The middle stage of a three-stage planetary reducer, in a prosthetic hand, needs a part that collects the torque of its planets and hands it to the next stage's sun.

- Three planets, each 1.8 mm wide with a 3 mm bore, run on it. Their axes lie 5.4 mm from the centre, 120 degrees apart.
- The sun of the next stage stands on the opposite side, in the centre: 12 teeth, module 0.3, shift +0.3, 4.38 mm across the tips. It must turn with the part, and may reach into it.
- Between this stage's planets and the next stage's there is 1.1 mm.
- All this turns inside a ring gear, 17.4 mm across its tooth tips.
- The torque is 162 N mm at most, when an overload clutch further on slips.
- Greased for life.
- The product is made 800 times a year, with one of these in each.

Only 1.1 mm is free between the stages, so the plate is 1 mm thick. Pins pressed into so thin a plate would have little hold and could tilt. I mill plate and pins from one turned piece of 42CrMo4.

- The three pins are 2.96 mm across, a running fit in the planets, and 1.8 mm long like them. Each carries 162 / (3 × 5.4) = 10 N, so wear matters here, and strength doesn't.
- The plate is 14.6 mm across. That leaves 0.4 mm of rim outside the pins and 1.4 mm to the ring gear's teeth all round.
- The centre hole is broached to the sun's own tooth form with a close fit. The sun's teeth run on through the plate and carry the torque over its full thickness, so the sun needs no hub or key.

CAD program (CadQuery, mm):

```python
"""Carrier."""

import math
import cadquery as cq

RUN = 0.04  # a running fit, off the shaft
SLIP = 0.02  # a locating fit, added to the width of the hole's tooth spaces


def polar(radius, angle, about=(0, 0)):
    return about[0] + radius * math.cos(math.radians(angle)), about[1] + radius * math.sin(math.radians(angle))


PLANET_MODULE, SUN_TEETH, PLANET_TEETH, SUN_SHIFT = 0.3, 12, 24, 0.3
PRESSURE_ANGLE = 20
BACKLASH = 0.05
PLANETS, PLANET_W, PLANET_BORE = 3, 1.8, 3
PLANET_PINS = [polar(PLANET_MODULE * (SUN_TEETH + PLANET_TEETH) / 2, 360 * k / PLANETS) for k in range(PLANETS)]
CARRIER_D = 14.6
CARRIER_T = 1


def gear(module, teeth, shift=0, backlash=BACKLASH, above=1, below=1.25):
    """An involute spur gear with a tooth on +x; with a negative backlash, the hole of an inner gear or a spline."""
    pressure, pitch = math.radians(PRESSURE_ANGLE), module * teeth / 2
    base, root, tip = pitch * math.cos(pressure), pitch + module * (shift - below), pitch + module * (shift + above)
    involute = lambda a: math.tan(a) - a
    thick = (module * (math.pi / 2 + 2 * shift * math.tan(pressure)) - backlash) / (2 * pitch) + involute(pressure)
    half = lambda r: math.degrees(thick - involute(math.acos(min(base / r, 1))))
    foot = max(base, root)
    flank = (foot + tip) / 2
    sketch = cq.Workplane("XY").moveTo(*polar(root, -half(root)))
    for k in range(teeth):
        middle, following = 360 * k / teeth, 360 * (k + 1) / teeth
        if root < base:
            sketch = sketch.lineTo(*polar(base, middle - half(base)))
        sketch = (
            sketch.threePointArc(polar(flank, middle - half(flank)), polar(tip, middle - half(tip)))
            .threePointArc(polar(tip, middle), polar(tip, middle + half(tip)))
            .threePointArc(polar(flank, middle + half(flank)), polar(foot, middle + half(foot)))
        )
        if root < base:
            sketch = sketch.lineTo(*polar(root, middle + half(root)))
        sketch = sketch.threePointArc(polar(root, (middle + following) / 2), polar(root, following - half(root)))
    return sketch.close()


def sun_spline(thick):
    """A sun's own teeth key it in its carrier, with a tooth gap toward each planet."""
    return (
        gear(PLANET_MODULE, SUN_TEETH, SUN_SHIFT, -SLIP, above=1.1, below=1.1)
        .extrude(thick)
        .rotate((0, 0, 0), (0, 0, 1), 180 / SUN_TEETH)
    )


def carrier(thick):
    """A plate on z = 0, with the planets' pins under it."""
    pins = cq.Workplane("XY").pushPoints(PLANET_PINS).circle((PLANET_BORE - RUN) / 2).extrude(-PLANET_W)
    return cq.Workplane("XY").circle(CARRIER_D / 2).extrude(thick).union(pins)


result = carrier(CARRIER_T).cut(sun_spline(CARRIER_T))
```
